Running at 2,880 rpm in either direction, this part of a 4 kW motor carries the rotor and fan and drives a coupling or pulley on a 28 j6 x 60 mm end with an 8 x 7 x 50 mm key and M10 tapped centre. From the shoulder behind that end, it takes 30 mm seals at 8–15 and 283–290 mm, 16 mm wide bearings of 30 mm bore starting at 16 and 263.8 mm, a rotor core of 36 mm bore at 90–210 mm with cage rings of 40 mm bore for 24 mm beyond each face, and a fan hub of 25 mm bore at 295–321 mm with an 8 x 7 x 20 mm key; the cowl closes the space at 346 mm. Belt pull is 800 N at mid-end, thrust 80 N, peak torque 40 N m and the rotor's air gap 0.4 mm; both ends get hosed, and 20,000 are needed yearly.

Bending towards the rotor's 0.4 mm gap sets the thickness. The belt puts 800 x 54 = 43,200 N mm on the front bearing. With 35 mm diameter over the 248 mm span, the middle moves 43,200 x 248² / (16 x 210,000 x 73,700) = 0.011 mm, 3% of the gap. Stress in the 30 mm journal is 43,200 / 2,651 = 16 MPa, so plain C45 is enough.

At 40 N m the drive key pushes with 40,000 / 14 = 2,860 N on a flank of 3 x 42 mm, or 23 MPa.

The diameters rise from both ends to a 39 mm collar, so every piece goes on from its own end. The bearings pass over the seals' tracks, which are ground to the same 30.01 mm as their seats, so they go on warm: 80 K opens them by 30 x 80 x 0.000012 = 0.029 mm, and the tracks stay unscored. The shoulder behind the drive end has a lead-in of only 0.3 mm, which would cut the front seal's lip, so that seal goes on over a fitting sleeve. The collar stops the rotor core, whose seat is 36.06 mm for a shrink fit. The 35 mm shoulders locate the bearings, and a groove behind the fan takes a circlip. 

It is turned, its keyways are milled, and its seats are ground between centres to run true.

CAD program (build123d, mm):

```python
"""Shaft."""

from math import radians, tan
from build123d import *

DRAFT = 1.5
FRAME_FRONT, FRAME_REAR = 30, 268  # the rear end lies under the cowl
POCKET_FLOOR = 14
BEARING_BORE = 30
BEARING_W = 16
SEAL_LEAD_IN = 20
WAVE_H = 2.2
FRONT_BEARING_X = FRAME_FRONT - POCKET_FLOOR
REAR_BEARING_X = FRAME_REAR + POCKET_FLOOR - WAVE_H - BEARING_W
CORE_X = 90
CORE_L = 120
ROTOR_BORE = 36
ROTOR_TIGHT = 0.06
END_D, END_L, BODY_D, COLLAR_D, COLLAR_L = 28, 60, 35, 39, 8
JOURNAL_D = BEARING_BORE + 0.01  # k6
KEY_W, KEY_H, KEY_DEPTH, DRIVE_KEY_L, FAN_KEY_L = 8, 7, 4, 50, 20
KEYWAY_W = KEY_W - 0.03  # P9
FAN_X, FAN_SEAT_D, FAN_HUB_L = 295, 25, 26
CLIP_X = FAN_X + FAN_HUB_L + 0.2
GROOVE_D = 23.9
GROOVE_W = 1.3
SHAFT_REAR = FAN_X + FAN_HUB_L + 6
KEYWAYS = [(-END_L / 2, DRIVE_KEY_L, END_D / 2 - KEY_DEPTH), (FAN_X + FAN_HUB_L / 2, FAN_KEY_L, FAN_SEAT_D / 2 - KEY_DEPTH)]  # middle, length, floor
END_THREAD_L, CENTRE_D = 22, 6
TAPS = {3: (2.5, 0.5), 5: (4.2, 0.8), 8: (6.8, 1.25), 10: (8.5, 1.5)}
DOWN = (Align.CENTER, Align.CENTER, Align.MAX)


def outline(*points):
    """A polygon; a third number rounds that corner."""
    with BuildSketch() as sketch:
        with BuildLine():
            Polyline(*[p[:2] for p in points], close=True)
        make_face()
        for u, v, radius in (p for p in points if len(p) == 3):
            fillet(sketch.vertices().sort_by_distance((u, v, 0))[0], radius)
    return sketch.sketch


def turned(*points):
    """A body of revolution about z, from (radius, z) corners."""
    with BuildPart() as body:
        with BuildSketch(Plane.XZ):
            add(outline(*points))
        revolve(axis=Axis.Z)
    return body.part


def ring(bore, outside, height):
    return turned((bore / 2, 0), (outside / 2, 0), (outside / 2, height), (bore / 2, height))


def drill_depth(size, length):
    return length + 2 * TAPS[size][1]


def tapped(size, length):
    """The room of a blind tapped hole, downward from z = 0."""
    r, depth = TAPS[size][0] / 2, drill_depth(size, length)
    return turned((0, 1), (size / 2, 1), (size / 2, -length), (r, -length), (r, -depth), (0, -depth - r * tan(radians(20))))


def lean(height, angle=DRAFT):
    return height * tan(radians(angle))


def shaft_profile(stock=0):
    """(radius, z) from the drive end to the fan end; stock lies on what is ground."""
    end, journal, seat = END_D / 2 + stock, JOURNAL_D / 2 + stock, (ROTOR_BORE + ROTOR_TIGHT) / 2 + stock
    body, collar, front = BODY_D / 2, COLLAR_D / 2, FRONT_BEARING_X + BEARING_W
    nose, lead_in, fan = END_D / 2 - 1, BEARING_BORE / 2 - 0.3, FAN_SEAT_D / 2
    return [(nose, -END_L), (end, 1 - END_L), (end, 0), (lead_in, 0), (journal, 1), (journal, front), (body, front),
            (body, CORE_X - COLLAR_L - 3), (collar, CORE_X - COLLAR_L), (collar, CORE_X), (seat, CORE_X), (seat, CORE_X + CORE_L - 1),
            (body, CORE_X + CORE_L), (body, REAR_BEARING_X), (journal, REAR_BEARING_X), (journal, FAN_X - 3.5 - 3 * stock), (BEARING_BORE / 2 - lean(3.5, SEAL_LEAD_IN), FAN_X),
            (fan + stock, FAN_X), (fan + stock, SHAFT_REAR - 1), (fan - 1, SHAFT_REAR)]


with BuildPart() as shaft:
    add(turned((0, -END_L), *shaft_profile(), (CENTRE_D / 2, SHAFT_REAR), (0, SHAFT_REAR - lean(CENTRE_D / 2, 60))))
    with Locations((0, 0, CLIP_X)):
        add(ring(GROOVE_D, END_D + 1, GROOVE_W), mode=Mode.SUBTRACT)
    with Locations(Location((0, 0, -END_L), (180, 0, 0))):  # tapped centre after DIN 332 D M10
        add(tapped(10, END_THREAD_L), mode=Mode.SUBTRACT)
        Cone(0, CENTRE_D, lean(CENTRE_D, 60), align=DOWN, mode=Mode.SUBTRACT)
    for middle, length, floor in KEYWAYS:
        with BuildSketch(Plane.ZX.offset(floor)):
            with Locations((middle, 0)):
                SlotOverall(length, KEYWAY_W)
        extrude(amount=KEY_H, mode=Mode.SUBTRACT)

result = shaft.part
```
